This cover closes the tail of a wheel motor that runs in road spray, over a brake that gives off 19 W. Measured from the joint face, the motor's end bell is 114 mm across with a spigot of 89.9 mm that enters 4 mm, sealed by a 1.5 mm O-ring cord; the brake, 87 mm across, and the encoder behind it reach 66.3 mm deep, and four M5 screws on a 104 mm circle clamp the whole motor through the cover. A 6 mm release rod leaves radially at 20 mm depth, midway between two screws, through a 12 × 4 mm lip seal, and two cable glands and a vent, all M12 × 1.5 with 6 mm of thread, sit in the end on the rod's line, at the centre and 36 mm to each side; 40 a year.

The cover carries screw clamp load and has to shed heat, so it is aluminium, turned from bar. Plastic would creep under the screws.

The bore is 90 mm, which fits the spigot and leaves 1.5 mm round the brake. It is 68 mm deep and clears the encoder by 1.7. The barrel's wall is 2 mm, and the end is 6 mm thick to give the three M12 fittings their full thread.

The flange is 114 mm across to match the end bell, and 28 mm thick. The rod sets that: its seal seat is 12 mm across and centred 20 mm deep, so it reaches 26 mm and leaves 2 mm of metal. The seat is 5 mm deep, and a 6.2 mm hole carries on for the rod. A sharp mouth can shave the seal as it is pressed in, so the seat has a 45° lead-in of at least 0.5 mm all round. The round flange falls away by 0.4 mm at the seat's sides, so the lead-in is cut 0.9 mm deep and 13.8 mm across. The seal is 4 mm wide, so the seat has 1 mm of depth to spare for that. On the rim, 0.6 mm of metal is left between the lead-in and the chamfer on the flange's edge. The four 5.5 mm screw holes run through the flange at 45° to the rod.

A rebate 94.2 mm across and 1.15 mm deep at the mouth holds the O-ring round the spigot.

CAD program (CadQuery, mm):

```python
"""Motor cap. Of metal, since the motor's screws clamp through it and the brake's heat leaves by it. Its flange is so thick that it seats the release rod's seal.
The joint face lies at z = -78, and the closed end at z = -152."""

import cadquery as cq

CLEAR = {3: 3.4, 4: 4.5, 5: 5.5, 6: 6.6, 8: 9, 10: 11}
O_RING_REBATE = (2.1, 1.15)
GLAND_THREAD = 6
LEAD_IN = 0.5  # chamfer on the turned outside corners
MOTOR_D = 114
MOTOR_PCD = 104
BRAKE_Z = -82
MOTOR_CAP_Z = -152
BRAKE_LEAD_X = 36
RELEASE_Z = BRAKE_Z - 16
RELEASE_D = 6
SMALL_GLAND = 12
RELEASE_SEAL = (12, 4)
SEAL_LEAD_IN = 0.9  # from the flange's full radius; the round flange falls away by 0.4 at the seat's sides, which leaves 0.5 there
MOTOR_CAP_D, MOTOR_CAP_BORE, BELL_SPIGOT_L, CAP_FLANGE_Z = 94, 90, 4, RELEASE_Z - 8
CAP_FACE_Z = BRAKE_Z + BELL_SPIGOT_L


def rebate_d(spigot_d):
    """The rebate at the mouth of a bore, in which an O-ring lies round the spigot."""
    return spigot_d + 2 * O_RING_REBATE[0]


floor = MOTOR_CAP_Z + GLAND_THREAD
cap_r, flange_r, bore_r = MOTOR_CAP_D / 2, MOTOR_D / 2, MOTOR_CAP_BORE / 2
rebate_r, rebate_z = rebate_d(MOTOR_CAP_BORE) / 2, CAP_FACE_Z - O_RING_REBATE[1]

cap = (
    cq.Workplane("XZ")
    .polyline([
        (0, MOTOR_CAP_Z),
        (cap_r - LEAD_IN, MOTOR_CAP_Z),
        (cap_r, MOTOR_CAP_Z + LEAD_IN),
        (cap_r, CAP_FLANGE_Z),
        (flange_r - LEAD_IN, CAP_FLANGE_Z),
        (flange_r, CAP_FLANGE_Z + LEAD_IN),
        (flange_r, CAP_FACE_Z - LEAD_IN),
        (flange_r - LEAD_IN, CAP_FACE_Z),
        (rebate_r, CAP_FACE_Z),
        (rebate_r, rebate_z),
        (bore_r + LEAD_IN, rebate_z),
        (bore_r, rebate_z - LEAD_IN),
        (bore_r, floor),
        (0, floor),
    ])
    .close()
    .revolve(360, (0, 0), (0, 1))
)

# the motor's screws
cap = cap.cut(
    cq.Workplane("XY", origin=(0, 0, CAP_FLANGE_Z))
    .polarArray(MOTOR_PCD / 2, 45, 360, 4)
    .circle(CLEAR[5] / 2)
    .extrude(CAP_FACE_Z - CAP_FLANGE_Z)
)

# tapped holes in the floor: a gland, the motor vent, a gland
cap = cap.cut(
    cq.Workplane("XY", origin=(0, 0, MOTOR_CAP_Z))
    .pushPoints([(-BRAKE_LEAD_X, 0), (0, 0), (BRAKE_LEAD_X, 0)])
    .circle(SMALL_GLAND / 2)
    .extrude(GLAND_THREAD)
)

# the release rod's hole, with the seat of its seal
seal_r, rod_r = RELEASE_SEAL[0] / 2, (RELEASE_D + 0.2) / 2
seat_x = flange_r - RELEASE_SEAL[1] - 1
release = (
    cq.Workplane("XZ", origin=(0, 0, RELEASE_Z))
    .polyline([
        (flange_r - 15, 0),
        (flange_r + 1, 0),
        (flange_r + 1, seal_r + SEAL_LEAD_IN + 1),  # the lead-in's cone starts 1 outside the flange
        (flange_r - SEAL_LEAD_IN, seal_r),
        (seat_x, seal_r),
        (seat_x, rod_r),
        (flange_r - 15, rod_r),
    ])
    .close()
    .revolve(360, (0, 0), (1, 0))
)

result = cap.cut(release)
```
